- Carries the horizontal shaft on which a robot's arm swings; 200 a year.
- Datum: shaft axis and the housing's inner end face, toward the robot's middle.
- Two bearings 20 x 32 x 7 mm with a 7 mm spacer between them, put in from the inner end. Outside them the shaft thickens to 22.5 mm and turns.
- A 3 mm retaining plate closes the inner end, with two M3 screws at ±20.5 mm, 7 mm below the axis.
- It stands on a steel beam 30 mm below the axis. M5 screws come up through the beam, 6 and 18 mm from the inner face and 17 mm to each side.
- A visitor's sideways tug of 50 N on the hand, 432 mm below the axis, must go into the beam.
- The body shell passes 36 to 40 mm above the axis at the housing's outer end, and higher toward the robot's middle.

A tug of 50 N at 432 mm makes 21.6 N m. The bearings' centres are 14 mm apart, so each carries about 1.5 kN, and their seats must be stiff and in line. Both bearings therefore sit in one 32 mm bore, 21 mm deep, machined from one side in a block of aluminium 6061-T6.

A 3 mm lip at the far end stops the outer ring. Its 29 mm opening clears the inner ring and the turning shaft.

The block is 24 mm long, 50 mm wide and reaches 23 mm above the axis, which leaves 9 mm of wall at the sides and 7 mm on top. The flat foot has four M5 threads 11 mm deep. The tug tries to tip the block over its short foot and pulls the far pair with about 500 N each, well within an M5 screw. The profile is the same all along, so two set-ups are enough.

CAD program (build123d, mm):

```python
"""Shoulder housing. The shaft's axis is z, with y upward; the outer end face is z = 0 and the inner one, the brief's datum, is z = 24."""

from build123d import *

PITCH = {2.5: 0.45, 3: 0.5, 4: 0.7, 5: 0.8, 6: 1, 8: 1.25, 12: 1.75}
LIP = 3
BEARING = {"623": (3, 10, 4), "6800": (10, 19, 5), "6804": (20, 32, 7), "6805": (25, 37, 7)}


def corners(x, y, about=(0, 0)):
    return [(about[0] + i * x, about[1] + j * y) for j in (-1, 1) for i in (1, -1)]


def pair(x, y=0):
    return [(x, y), (-x, y)]


BEAM_TOP = 1105
SHOULDER_Z = 1135
HOUSING_X = 115
HOUSING_L = 24
HOUSING_W = 50
HOUSING_FEET, RETAINER_SCREWS = corners(6, 17, (HOUSING_X + HOUSING_L / 2, 0)), pair(20.5, -7)
SPACER = {"6804": 7, "6805": 4}
UP = (0, 0, 1)
FRONT = (0, -1, 0)
UNDER = (Align.CENTER, Align.CENTER, Align.MAX)
CUT = Mode.SUBTRACT


def outline(points):
    """A face through corners (x, y, radius)."""
    with BuildSketch() as sketch:
        with BuildLine():
            Polyline([p[:2] for p in points], close=True)
        make_face()
        for x, y, radius in points:
            if radius:
                fillet(sketch.vertices().sort_by_distance((x, y, 0))[0], radius)
    face = sketch.face()
    return face if face.normal_at().Z > 0 else -face


def both_sides(half):
    return [*((-x, y, r) for x, y, r in half[::-1] if x), *half]


def facing(way, at, points=((0, 0),)):
    """Places on the face that looks along way and lies at that coordinate; points give the other two coordinates."""
    k = [abs(v) for v in way].index(1)
    return [Location(Plane((*p[:k], at, *p[k:]), z_dir=way)) for p in points]


def within(frames, places):
    return [frame * place for frame in frames for place in places]


def lifted(places, height):
    return within(places, [Pos(0, 0, height)])


def drill(d, depth, places):
    with Locations(*places):
        Cylinder(d / 2, depth, align=UNDER, mode=CUT)


def tap(d, depth, places):
    """Blind threads, with the tap drill's run-on and point."""
    core, deep = round(d - PITCH[d] + 0.001, 1), depth + 3 * PITCH[d]
    drill(d, depth, places)
    drill(core, deep, places)
    with Locations(*lifted(places, -deep)):
        Cone(0, core / 2, 0.3 * core, align=UNDER, mode=CUT)


def seat(d, depth, z, at=(0, 0)):
    """A bored seat from a top face, with its lead-in."""
    drill(d, depth, facing(UP, z, [at]))
    with Locations((*at, z)):
        Cone(d / 2, d / 2 + 0.4, 0.4, align=UNDER, mode=CUT)


def through(gauge, *holes):
    """Holes (diameter, points) through a flat that lies on z = 0."""
    for d, points in holes:
        drill(d, gauge, facing(UP, gauge, points))


def bearing_seat(size, length):
    """For two bearings and their spacer, from the top face down to a lip."""
    _, outer, width = BEARING[size]
    seat(outer, 2 * width + SPACER[size], length)
    through(length, (outer - LIP, [(0, 0)]))


foot = BEAM_TOP - SHOULDER_Z
with BuildPart() as housing:
    extrude(outline(both_sides([(HOUSING_W / 2, foot, 1), (HOUSING_W / 2, 23, 12)])), HOUSING_L)
    bearing_seat("6804", HOUSING_L)
    tap(3, 8, facing(UP, HOUSING_L, RETAINER_SCREWS))
    tap(5, 11, facing(FRONT, foot, [(y, x - HOUSING_X) for x, y in HOUSING_FEET]))

result = housing.part
```
